Eight loose legs of a toy spider are to lift in turn, at least 13 degrees each, as this part turns about an upright axis at 81 rpm, or 89 on new cells. Their levers, 6.8 to 7 mm long and 8.1 at the hind pair, end in noses of 1.2 mm radius that lie 15.7 mm from the axis with their tops 17.6 mm above the floor; weight returns the legs with 134 rad/s², or 111 for the hind pair. The part turns round a fixed rim, 27.2 across with its top at 20.7, under a deck at 22.5. A nylon gear drives it through an end with twelve flutes (root radius 5.25 and 0.3 wide there, crest 5.6, flanks at 45 degrees) between heights 20.6 and 22.5. The legs take 10 N mm, but a held leg must make the drive slip at about 30. Yearly need: 100,000.

A ring with its track facing down suits levers that press up by weight. Acetal slides well and springs back, so the slip clutch can be part of the same moulding.

- The track is 2 wide at radius 15.7. One lobe, 2 high over 84 degrees, gives 14 to 17 degrees of lift.
- Its crest is a parabola, so the acceleration there is constant: 120 rad/s² on new cells, or 100 for the hind pair. Both stay below what the legs' weight gives, so they should stay on the lobe.
- Two bars, 18 long and 0.9 thick, are slotted free in the 1.3 web. Each has a tooth that lies in a flute. To slip they bend 0.3: strain 12 × 0.3 × 0.9 / 18² = 1 %.
- The melt enters in line with the bars.
- A step, 27.5 across, centres the cam on the rim. A narrow ring on top takes the upward push against the deck with little friction.

The model, in CadQuery:

```python
"""Leg cam. A face cam. The legs' weight holds their levers up against its track, and its one lobe presses them down in turn"""

import math
import cadquery as cq

WELL_D = 27.4
CAM_TRACK_R, CAM_TRACK_W, CAM_TRACK_Z, CAM_WEB_Z, CAM_WEB_TOP = 15.7, 2, 17.6, 20.9, 22.2
CAM_RING_R, CAM_SEAT_Z = (13.2, 14), 19.6  # a ring that bears up against the deck; the step that centres it on the fixed rim
LOBE_H, LOBE_SPAN, LOBE_CREST = 2, 84, 0.8  # crest: its share of the span
FLUTE_R = (5.25, 5.6)
FLUTE_FOOT = 0.3
BAR_L, BAR_T, BAR_GAP = 18, 0.9, 1.1
DECK_Z = 22.5


def polar(radius, degrees):
    return radius * math.cos(math.radians(degrees)), radius * math.sin(math.radians(degrees))


def flute(root, crest):
    """Corners of a flute of the clutch on +y, or of the tooth that lies in it, between two distances from the axis."""
    half = lambda y: FLUTE_FOOT / 2 + y - FLUTE_R[0]
    return (-half(root), root), (half(root), root), (half(crest), crest), (-half(crest), crest)


def lobe_height(share):
    """Of the lobe, at that share of the way from its top to its end: one parabola over the crest, and one at the foot."""
    return LOBE_H * (1 - share ** 2 / LOBE_CREST if share < LOBE_CREST else (1 - share) ** 2 / (1 - LOBE_CREST))


inner, outer, seat = CAM_TRACK_R - CAM_TRACK_W / 2, CAM_TRACK_R + CAM_TRACK_W / 2, WELL_D / 2 + 0.05
lobe, bar = [], FLUTE_R[1] + 0.1
for k in range(-15, 16):
    low = CAM_TRACK_Z + 0.02 - lobe_height(abs(k) / 15)
    corners = [(inner + 0.06, low), (outer - 0.06, low), (outer - 0.03, CAM_TRACK_Z + 0.5), (inner + 0.03, CAM_TRACK_Z + 0.5)]
    lobe.append(cq.Wire.makePolygon([cq.Vector(*polar(r, 90 + LOBE_SPAN * k / 30), z) for r, z in corners], close=True))

cam = (
    cq.Workplane("XZ")
    .polyline([
        (0, CAM_WEB_Z), (seat, CAM_WEB_Z), (seat, CAM_SEAT_Z + 0.4), (seat + 0.4, CAM_SEAT_Z), (inner - 0.02, CAM_SEAT_Z), (inner, CAM_TRACK_Z), (outer, CAM_TRACK_Z),
        (outer + 0.05, CAM_WEB_TOP), (CAM_RING_R[1] + 0.2, CAM_WEB_TOP), (CAM_RING_R[1], DECK_Z - 0.05), (CAM_RING_R[0], DECK_Z - 0.05),
        (CAM_RING_R[0] - 0.2, CAM_WEB_TOP), (0, CAM_WEB_TOP),
    ])
    .close()
    .revolve(360, (0, 0, 0), (0, 1, 0))
    .union(cq.Workplane(obj=cq.Solid.makeLoft(lobe)))
)

web = cq.Workplane("XY", origin=(0, 0, CAM_WEB_Z))
web_t = CAM_WEB_TOP - CAM_WEB_Z
tooth = web.polyline(flute(FLUTE_R[0] + 0.05, bar)).close().extrude(web_t)
window = (
    web.rect(BAR_L, 2 * bar)
    .extrude(web_t)
    .edges("|Z")
    .fillet(BAR_GAP / 2)
    .cut(tooth)
    .cut(tooth.rotate((0, 0, 0), (0, 0, 1), 180))
)
slots = web.rarray(1, 2 * (bar + BAR_T) + BAR_GAP, 1, 2).slot2D(BAR_L, BAR_GAP).extrude(web_t)

result = cam.cut(window).cut(slots)
```
